A quarter-turn latch needs a tongue that reaches behind a cabinet's door frame, draws the panel in by 2 mm against its seal, and holds it there with 180 N. The latch's spindle turns 90° clockwise, seen from outside, to shut. It has a 12 mm shoulder, then an 8 mm square 3.7 mm long with an M5 thread in its end for a screw and washer; with the panel shut, that shoulder is level with the frame's back face, and the frame's edge is 20 mm from the spindle's axis. The cabinet is hosed down every shift, and 720 tongues are fitted a year.

With the seal still at its free height, the panel stands 2 mm too far out, and a flat tongue would hit the frame's edge. So the leading side gets a 12° ramp. It falls 12 x tan 12° = 2.5 mm, which passes behind the frame with 0.5 mm to spare and then pulls the panel in.

The blank is laser-cut from 4 mm stainless 304, and the ramp is milled afterwards. The tongue is 18 mm wide and reaches 34 mm from the spindle, so it laps the frame by 14 mm. The ramp starts 9 mm out, which leaves a flat seat for the shoulder.

With the load at the middle of the lap, 27 mm from the spindle's axis, the ramp's root sees 180 N x 18 mm / 28 mm³, or about 115 MPa. The weak section is across the square hole, which leaves 18 - 8.3 = 9.7 mm of width, or 26 mm³: 180 N x 27 mm / 26 mm³ is about 187 MPa, only a tenth under the steel's yield of 210 MPa. The 8.3 mm square hole slips over the spindle. At 4 mm thick, the tongue stands 0.3 mm past the square, so the washer clamps it tight.

The part in build123d (millimetres):

```python
"""Latch tongue. The spindle's axis is x = y = 0; the washer lies on the face z = 0, the shoulder and the jamb's back on z = 4. Its ramp starts 2.5 back, so it passes behind the jamb with the panel on its free seal, and draws the panel in by 2 with about 2.5 N m at the handle."""

from build123d import *

def block(x, y, z):
    return Solid.make_box(x[1] - x[0], y[1] - y[0], z[1] - z[0], Plane((x[0], y[0], z[0])))


def rounded(corners):
    """A flat outline through corners (x, y) or (x, y, radius)."""
    face = Face(Wire.make_polygon([c[:2] for c in corners]))
    for x, y, radius in (c for c in corners if len(c) > 2):
        face = face.fillet_2d(radius, [face.vertices().sort_by_distance((x, y, 0))[0]])
    return face


def oblong(w, h, radius, x=0, y=0):
    return rounded([(x + i * w / 2, y + j * h / 2, radius) for i, j in ((-1, -1), (1, -1), (1, 1), (-1, 1))])


def pierced(outline, *windows):
    return Face(outline.outer_wire(), [w.outer_wire() for w in windows])


TONGUE_T = 4


def tongue_outline():
    return pierced(oblong(43, 18, 6, 12.5), oblong(8.3, 8.3, 0.5))


RAMP_ANGLE, RAMP_FROM = 12, (9, 3)  # the tongue's ramp falls toward its leading edge, from this x and y on
RAMP = Pos(*RAMP_FROM, TONGUE_T) * Rot(RAMP_ANGLE, 0, 0)

with BuildPart() as part:
    extrude(tongue_outline(), TONGUE_T, dir=(0, 0, 1))
    add(RAMP * block((0, 30), (-20, 5), (0, 6)), mode=Mode.SUBTRACT)

result = part.part
```
